Behind a robot's elbow an 18 mm thick harness comes up from below, turns and runs into a hollow shaft that twists it by 300° each way; this part covers that bend against hot splashes and knocks. Angles count from the robot's left, positive upward, round the shaft's axis: the harness enters at -54°, and three M6 threads lie on R113 at -86°, -22° and 126° in the flat face that carries the cover. The shaft's Ø72 bore ends 8 inside that face, and the harness swings out to about 55 behind it. Fitters take the cover off from behind to reach the cables, and the maker needs 2,000 a year.

The harness needs a free space about 55 deep plus its own thickness, so I make the dome 85 deep, with 77 inside. Its rim is about Ø259, which puts the three screws within it. It is aluminium from a gravity die, with walls of about 6, and only the rim is milled.

The cable mouth is 58 wide and runs right to the rim. This has two uses: the dome lifts off over the harness without unplugging anything, and the die needs no side slide. The mouth's edges lean by 3° where the die's halves shut on each other. A raised hood surrounds the mouth.

Each screw sits at the bottom of a scallop in the dome's side, on 6 of metal. Short M6 screws then suffice, and a key reaches them straight from behind.

The model, in CadQuery:

```python
"""Cable dome. z runs along the shaft's axis, from the dome into the shaft; x points to the robot's left and y up.
The flat face that carries the dome lies at z = -320, and the dome stands behind it, toward -z."""

import math
import cadquery as cq


def polar(radius, angle, centre=(0, 0)):
    return centre[0] + radius * math.cos(math.radians(angle)), centre[1] + radius * math.sin(math.radians(angle))


CLEARANCE = 6.6  # M6
SHUT_OFF = 3  # lean of an edge along which a mould's halves shut on each other
COVER_FACE = -320
DOME_END = -405
DOME_R, DOME_MOUTH = 127, -54  # the cable mouth's angle from +x
SCREW_GRIP = 6
SCREW_ANGLES = [DOME_MOUTH + a for a in (-32, 32, 180)]
DOME_SCREWS = [polar(113, a) for a in SCREW_ANGLES]


def turned(profile):
    """A profile of (radius, z[, corner radius]) revolved about the z axis."""
    sketch = cq.Sketch().polygon([corner[:2] for corner in profile + profile[:1]])
    for r, z, *rounding in profile:
        if rounding:
            sketch = sketch.vertices(cq.selectors.NearestToPointSelector((r, z, 0))).fillet(rounding[0]).reset()
    return cq.Workplane("XZ").placeSketch(sketch).revolve(360, (0, 0, 0), (0, 1, 0))


def prism(start, end, near, far):
    """A ruled loft along z between two sketches."""
    return (
        cq.Workplane("XY", origin=(0, 0, start))
        .placeSketch(near, far.moved(cq.Location(cq.Vector(0, 0, end - start))))
        .loft(ruled=True)
    )


def mouth(u0, u1, width, r, end, draft):
    """The block of the cable mouth; it narrows toward its end, where its edges are rounded."""
    start = COVER_FACE + 2
    by = (start - end) * math.tan(math.radians(draft))
    near = cq.Sketch().rect(u1 - u0, width).vertices().fillet(r).reset()
    far = cq.Sketch().rect(u1 - u0 - 2 * by, width - 2 * by).vertices().fillet(r - by).reset()
    return (
        prism(start, end, near, far)
        .faces("<Z").edges().fillet(6)
        .translate(((u0 + u1) / 2, 0, 0))
        .rotate((0, 0, 0), (0, 0, 1), DOME_MOUTH)
    )


def scallop_outline(grow):
    """The room for a screw's head, with its outline moved outward."""
    lean = math.atan2(34 - 11, 140 - 103)
    side = grow / math.cos(lean)
    u0, v0 = 103 - grow, 11 + side - grow * math.tan(lean)
    u1, v1 = 140 + grow, 34 + side + grow * math.tan(lean)
    return (
        cq.Sketch()
        .polygon([(u0, -v0), (u1, -v1), (u1, v1), (u0, v0), (u0, -v0)])
        .vertices("<X").fillet(8 + grow)
        .reset()
    )


def scallops(start, grow=0):
    """The scallops at all screws; they widen toward the dome's end."""
    draft = (start - DOME_END) * math.tan(math.radians(2))
    body = prism(start, DOME_END, scallop_outline(grow), scallop_outline(grow + draft))
    return [body.rotate((0, 0, 0), (0, 0, 1), angle) for angle in SCREW_ANGLES]


def dome_room():
    room = turned([
        (0, COVER_FACE + 2), (DOME_R - 6, COVER_FACE + 2), (DOME_R - 9, -370, 12),
        (68, DOME_END + 8, 10), (0, DOME_END + 8),
    ])
    for scallop in scallops(COVER_FACE + 2, 5):
        room = room.cut(scallop)
    return room.union(mouth(50, 150, 58, 10, -379, SHUT_OFF))


def dome_casting():
    body = turned([
        (0, COVER_FACE + 2), (DOME_R + 2.5, COVER_FACE + 2), (DOME_R + 2, COVER_FACE - 5, 1.5),
        (DOME_R - 0.5, COVER_FACE - 5), (DOME_R - 3, -374, 16), (70, DOME_END, 10),
        (59, DOME_END), (56, DOME_END + 3), (0, DOME_END + 3),
    ])
    body = body.union(mouth(60, DOME_R + 8, 70, 9, -386, 2))
    for scallop in scallops(COVER_FACE - SCREW_GRIP):
        body = body.cut(scallop)
    return body.cut(dome_room())


face_cut = cq.Workplane("XY", origin=(0, 0, COVER_FACE)).circle(DOME_R + 15).extrude(2)
screw_holes = (
    cq.Workplane("XY", origin=(0, 0, COVER_FACE - SCREW_GRIP - 1))
    .pushPoints(DOME_SCREWS)
    .circle(CLEARANCE / 2)
    .extrude(SCREW_GRIP + 2)
)

result = dome_casting().cut(face_cut).cut(screw_holes)
```
